- Job: takes the tether's pull into the hull of a sewer crawler and carries the hinged connector.
- Datum: the cable gland's axis on the hull's rear face, 2 mm below the face's centre; x across, y astern, z up.
- Hull face: 70 mm wide, z from -24.5 to 28.5, M5 threads at x = ±27, z = ±19.5.
- Cable gland on the datum: 15 mm hexagon, 22 mm high. It is tight, with cable and connector attached, before this part goes on.
- Connector: 28 mm wide, hinged about x at y = 43. Its two bushes are 8 mm outside, with 1 mm flanges and 6.35 mm bodies. It swings from 20 degrees down to 35 up, limited by 4 mm pins at y = 35.1, z = -3.3.
- Four rope eyes, 7 mm wide, 11.5 mm across, for 6 mm pins: two for the lifting bridle, two for the tether's lanyards.
- Load: 500 N astern on each lanyard.
- Sewage, always wet.
- 150 a year.

The gland is already tight when this part arrives, so a closed hole in the flange is no use. I cut a 22 mm slot, open below: the clevis drops over the gland with 2.3 mm to spare at the hexagon's corners. Then four M5 screws hold the 8 mm flange.

It is milled from 316 bar, which bears sewage without a coating that ropes would rub off. The hinge and eye bores are reamed in line.

Two ears, 6.35 mm thick and 30 mm apart inside, take the bushes and the connector between their flanges. Outside each ear stands a 4.25 mm cheek, with a 7.4 mm slot between them for the rope eyes. Each eye pin is so held at both ends, and 500 N gives 500/(2 × 28 mm²) = 9 MPa of shear.

The eyes sit 9 mm above and below the hinge's height, so the ropes pass the heads of the hinge screws. The connector itself carries no pull.

CAD program (CadQuery, mm):

```python
"""Tail clevis."""

import math
import cadquery as cq

TAIL = 174
HINGE_Y = 217
SHELL_HALF = 14
SHELL_R = 12
STOP_R = 8.5
STOP_ANGLE = 202.5
STOP_SEAT = 3.98
CLEVIS_T = 8
BRIDLE_EYE = (21, 9)
LANYARD_EYE = (21, -9)
EYE_W = 7
CLEVIS_HALF, CLEVIS_H, GLAND_SLOT, CHEEK_L, CHEEK_HALF, EYE_PLAY = 33, 49, 22, 27, 15, 0.2
FLANGE_T = 1  # of the hinge bushes
EAR_INSIDE, EYE_SLOT = SHELL_HALF + FLANGE_T, EYE_W + 2 * EYE_PLAY
CLEVIS_SCREWS = [(x, z) for x in (27, -27) for z in (19.5, -19.5)]
LINK_T = 6.35
CLEARANCE = {1.6: 1.8, 2: 2.4, 2.5: 2.9, 3: 3.4, 4: 4.5, 5: 5.5, 6: 6.6, 8: 9}  # ISO 273, medium


def polar(radius, angle):
    return radius * math.cos(math.radians(angle)), radius * math.sin(math.radians(angle))


def cross_holes(points, diameter):
    """Drills at these (y, z), right across both cheeks."""
    return cq.Workplane("YZ").pushPoints(points).circle(diameter / 2).extrude(CLEVIS_HALF + 1, both=True)


reach, ear = HINGE_Y - TAIL, EAR_INSIDE + LINK_T

link = (
    cq.Workplane("YZ", origin=(EAR_INSIDE, 0, 0))
    .polyline([(0, -CHEEK_HALF), (CHEEK_L, -CHEEK_HALF), (reach + SHELL_R, -10.5),
               (reach + SHELL_R, 10.5), (CHEEK_L, CHEEK_HALF), (0, CHEEK_HALF)])
    .close()
    .extrude(LINK_T)
    .edges("|X and >Y")
    .fillet(10)
)
cheek = (
    cq.Workplane("XY", origin=(ear, 0, 0))
    .box(CLEVIS_HALF - ear, CHEEK_L, 2 * CHEEK_HALF, centered=(False, False, True))
    .edges("|X and >Y")
    .fillet(6)
)
eye_slot = (
    cq.Workplane("XY", origin=(ear, CLEVIS_T + 1, 0))
    .box(EYE_SLOT, 2 * CHEEK_L, 2 * CHEEK_HALF, centered=(False, False, True))
    .edges("|Z")
    .fillet(3.3)
)
side = link.union(cheek.cut(eye_slot))

plate = (
    cq.Workplane("XZ")
    .rect(2 * CLEVIS_HALF, CLEVIS_H)
    .extrude(-CLEVIS_T)
    .edges("|Y")
    .fillet(5)
)
gland_slot = (
    cq.Workplane("XZ")
    .center(0, -CLEVIS_H / 2)
    .slot2D(CLEVIS_H + GLAND_SLOT, GLAND_SLOT, 90)
    .extrude(-CLEVIS_T)
)
screws = cq.Workplane("XZ").pushPoints(CLEVIS_SCREWS).circle(CLEARANCE[5] / 2).extrude(-CLEVIS_T)

y, z = polar(STOP_R, STOP_ANGLE)
clevis = (
    plate.cut(gland_slot)
    .cut(screws)
    .union(side)
    .union(side.mirror("YZ"))
    .cut(cross_holes([(reach, 0)], 8))
    .cut(cross_holes([BRIDLE_EYE, LANYARD_EYE], 6))
    .cut(cross_holes([(reach + y, z)], STOP_SEAT))
)

result = clevis
```
